A robot's head nods on a servo that stands on a turning collar. Two equal brackets, one at each face of the servo, hold it there. Heights count from the collar's top, widths from its axis.

- Collar: 40 mm across, four M3 threads on a 15 mm radius at 45 degrees. Leads rise through its middle.
- Servo: 40 thick, 32 wide, its axis 45 up and its lower end 7 up. Each face has M2.5 threads 12 to each side, at heights 31 and 12.
- Horn and idler, 24 mm across, stand out of both faces. The servo is lowered in from above.
- One bracket may stand 0.3 further out, for a shim.
- The brackets turn inside a fixed sleeve, 61 mm across inside, which reaches up to height 43.
- The head's yoke has a 20 mm wide web whose underside lies 22 above the axis. It must be stopped at 28 degrees each way.
- A hand on the head puts 13.3 N m on these stops, shared by both brackets.

Indoors, 40 a year.

The stops set the material. The yoke's edge lands 24 mm from the axis, so 13.3 N m makes 550 N, or 275 N on each bracket. The bracket is 2 mm S355, laser-cut, bent once to an angle and zinc-plated.

Two ears rise beside a slot 26 mm wide, through which horn and idler come down. The top of each ear points at the axis, 37.6 degrees above level, so the web meets it at 28 degrees of nod. Its outer edge stands 19.5 mm from the middle from height 30 to 43, and runs out to 20.2 at the tip. An edge that ran out from 17 mm at height 35 to 19.5 at 43 would leave the ear 6.1 mm wide where the force passes at 17 mm, and 4.7 N m over 12.4 mm³ makes some 375 MPa. That is 6% over the steel's 355, so such an ear could bend for good. The worst section is now 6.7 mm wide with the force at 13.2 mm, and 3.6 N m over 14.9 mm³ is some 245 MPa. The ear clears the sleeve by 0.9 mm. It still needs a test, with 13.3 N m on the stops.

The foot has two of the collar's four screws, in holes lengthened by 0.3 mm each way, so one bracket can be set 0.3 mm further out. The screws are tightened before the servo comes down over them, and the shim then fills the gap. A half-round cut of 9.5 mm radius lets the leads up.

CAD program (build123d, mm):

```python
"""Neck bracket. Two stand on the yaw shaft's collar, set a shim wider than the pitch servo, and hold it by both faces."""

import math
from collections import namedtuple
from build123d import *

NECK_RANGE = dict(yaw=(-70, 70), pitch=(-25, 25), roll=(-15, 15))
NECK_OVERRUN = 3
SHEET = 2
YOKE_R = 3  # inside radius of the bend
CLEAR = {2: 2.4, 2.5: 2.9, 3: 3.4, 4: 4.5, 5: 5.5, 6: 6.6, 8: 9}
UPRIGHT_TOP = 1132
Servo = namedtuple("Servo", "length width thick nose horn pilot thread circle mounts")  # nose: from the axis to the near end; pilot: the centring bore in horn and idler
LARGE = Servo(51, 32, 40, 13, 24, 6, 2.5, 7, [(x, y) for x in (-12, 12) for y in (-14, -33)])
COLLAR_TOP = 19
COLLAR_SCREW_R = 15
CABLE_HOLE = 15
PITCH_Z = 1196
PITCH_WEB = 24
PITCH_YOKE_W = 20
EAR_R, EAR_W, NECK_SHIM = 25.5, 19.5, 0.3  # the pitch yoke's web stops on the neck bracket's ears
THROUGH = 2000


def polar(radius, degrees):
    return radius * math.cos(math.radians(degrees)), radius * math.sin(math.radians(degrees))


def ring(radius, count=4, start=45):
    return [polar(radius, start + 360 * k / count) for k in range(count)]


def shifted(points, *origins):
    return [(x + dx, y + dy) for dx, dy in origins for x, y in points]


def circles(plane, points, d):
    with BuildSketch(plane) as sketch:
        with Locations(*points):
            Circle(d / 2)
    return sketch.sketch


def outline(plane, points):
    with BuildSketch(plane) as sketch:
        with BuildLine():
            Polyline(*points, close=True)
        make_face()
    return sketch.sketch


def bore(plane, points, d, depth=THROUGH):
    """Holes that go into the piece from a plane that faces out of it."""
    extrude(circles(plane, points, d), amount=depth, dir=-plane.z_dir, mode=Mode.SUBTRACT)


def window(plane, points, size, depth=THROUGH, radius=2):
    with BuildSketch(plane) as sketch:
        with Locations(*points):
            RectangleRounded(*size, radius)
    extrude(sketch.sketch, amount=depth, dir=-plane.z_dir, mode=Mode.SUBTRACT)


def bent(plane, points, t, r=None):
    """The section of a bent sheet: the points follow one face, and the metal lies to the right of their way."""
    points = [Vector(*p) for p in points]
    ways = [(b - a).normalized() for a, b in zip(points, points[1:])]
    rights = [Vector(w.Y, -w.X) for w in ways]
    with BuildSketch(plane) as sketch:
        with BuildLine():
            ends = []
            for depth in (0, t):
                first = here = points[0] + rights[0] * depth
                for k, corner in enumerate(points[1:-1]):
                    turn = 1 if ways[k].cross(ways[k + 1]).Z < 0 else -1
                    reach = t + (r or t) if turn > 0 else -(r or t)
                    centre = corner + (rights[k] + rights[k + 1]) * (reach / (1 + rights[k].dot(rights[k + 1])))
                    arc = [centre + n.normalized() * (depth - reach) for n in (rights[k], rights[k] + rights[k + 1], rights[k + 1])]
                    Line(here, arc[0])
                    ThreePointArc(*arc)
                    here = arc[2]
                last = points[-1] + rights[-1] * depth
                Line(here, last)
                ends.append((first, last))
            for a, b in zip(*ends):
                Line(a, b)
        make_face()
    return sketch.sketch


SIDE = Plane.YZ.offset(THROUGH / 2)  # for holes right through, placed by y and z
TOP = Plane.XY.offset(THROUGH / 2)  # the same by x and y
NECK_RISE = PITCH_Z - UPRIGHT_TOP - COLLAR_TOP

half, wide, top = LARGE.thick / 2 + SHEET, LARGE.width / 2 + 1, NECK_RISE + EAR_R
meets = NECK_RANGE["pitch"][1] + NECK_OVERRUN + math.degrees(math.atan2(PITCH_YOKE_W / 2, PITCH_WEB - SHEET))
ear = [(wide, 0), *shifted([(wide, -20), (EAR_W, -15), (EAR_W, -2), polar(EAR_R, 90 - meets)], (0, NECK_RISE))]  # wide from below the slot's round corners, where the stops' load bends it most
with BuildPart() as bracket:
    extrude(bent(Plane.XZ, [(half, top), (half, 0), (1, 0)], SHEET, YOKE_R), amount=EAR_R, both=True)
    extrude(outline(Plane.YZ, [*ear, (0, NECK_RISE), *[(-y, z) for y, z in ear[::-1]]]), amount=half + 1, both=True, mode=Mode.INTERSECT)
    window(SIDE, [(0, top)], (LARGE.horn + 2, 2 * EAR_R + LARGE.horn + 2), radius=LARGE.horn / 2)  # horn and idler come down between the ears
    bore(SIDE, shifted(LARGE.mounts, (0, NECK_RISE)), CLEAR[LARGE.thread])
    with BuildSketch():
        with Locations(*ring(COLLAR_SCREW_R)):
            SlotCenterToCenter(2 * NECK_SHIM, CLEAR[3])
    extrude(amount=SHEET, mode=Mode.SUBTRACT)
    bore(TOP, [(0, 0)], CABLE_HOLE + 4)

result = bracket.part
```
